Between an earthed shaft and a contact linkage at 12 kV, this link must pull with up to 1,120 N at every closing, for 10,000 operations, and insulate against 42 kV for a minute and 75 kV impulse in air. At each end it takes a rod end with a male M10 shank, threaded from 20 to 48 mm from the ball's centre, and a 5 mm lock nut; the ball centres are 220 mm apart in the middle pole and 214 in the outer two. Each breaker has three, 1,800 a year, and all should be the same piece.

I cast epoxy under pressure round two threaded metal inserts, so the insulation has no joint along its length and the threads are in metal.

At 150 mm over the inserts, the shanks enter 13 mm in the middle pole and 16 mm in the outer ones, so one length serves all three. The lock nuts still fit outside.

The body is 26 mm thick. Round a 15 mm insert, 354 mm² of resin remains, and 1,120 N gives 3.2 MPa. The insert's seat has a waist, which locks the two together against the pull.

Five ribs of 42 mm, at 22 mm pitch, lengthen the path over the surface to about 200 mm. Their edges and roots are rounded, which eases moulding and avoids sharp corners in the resin.

CAD program (CadQuery, mm):

```python
"""Pull rod."""

import cadquery as cq

INSERT_D = 15
INSERT_L = 26
INSERT_OUT = 2
PULL_D, PULL_L, PULL_RIB, PULL_RIBS, PULL_RIB_PITCH = 26, 150, 42, 5, 22
O = (0, 0)


def half_section(points):
    """(radius, z) points of a round piece."""
    return cq.Workplane("XZ").polyline(points).close()


def insert_section(z, way):
    """A blind insert with a waist, from its mouth at z."""
    rim, waist = INSERT_D / 2, INSERT_D / 2 - 1
    return half_section([(r, z + way * h) for r, h in [O, (rim, 0), (rim, 10), (waist, 10), (waist, 14), (rim, 14), (rim, INSERT_L - 2), (rim - 2, INSERT_L), (0, INSERT_L)]])


points, top = [(0, INSERT_OUT), (PULL_D / 2, INSERT_OUT)], PULL_L - INSERT_OUT
for k in range(PULL_RIBS):
    z = PULL_L / 2 + (k - PULL_RIBS // 2) * PULL_RIB_PITCH
    points += [(PULL_D / 2, z - 3.5), (PULL_RIB / 2, z - 2), (PULL_RIB / 2, z + 2), (PULL_D / 2, z + 3.5)]

rod = half_section([*points, (PULL_D / 2, top), (0, top)]).revolve(360, (0, 0, 0), (0, 1, 0))
# rod ends and rib roots, then rib rims
rod = rod.edges(cq.selectors.RadiusNthSelector(0)).fillet(2)
rod = rod.edges(cq.selectors.RadiusNthSelector(-1)).fillet(1.5)

for z, way in ((0, 1), (PULL_L, -1)):
    rod = rod.cut(insert_section(z, way).revolve(360, (0, 0, 0), (0, 1, 0)))

result = rod
```
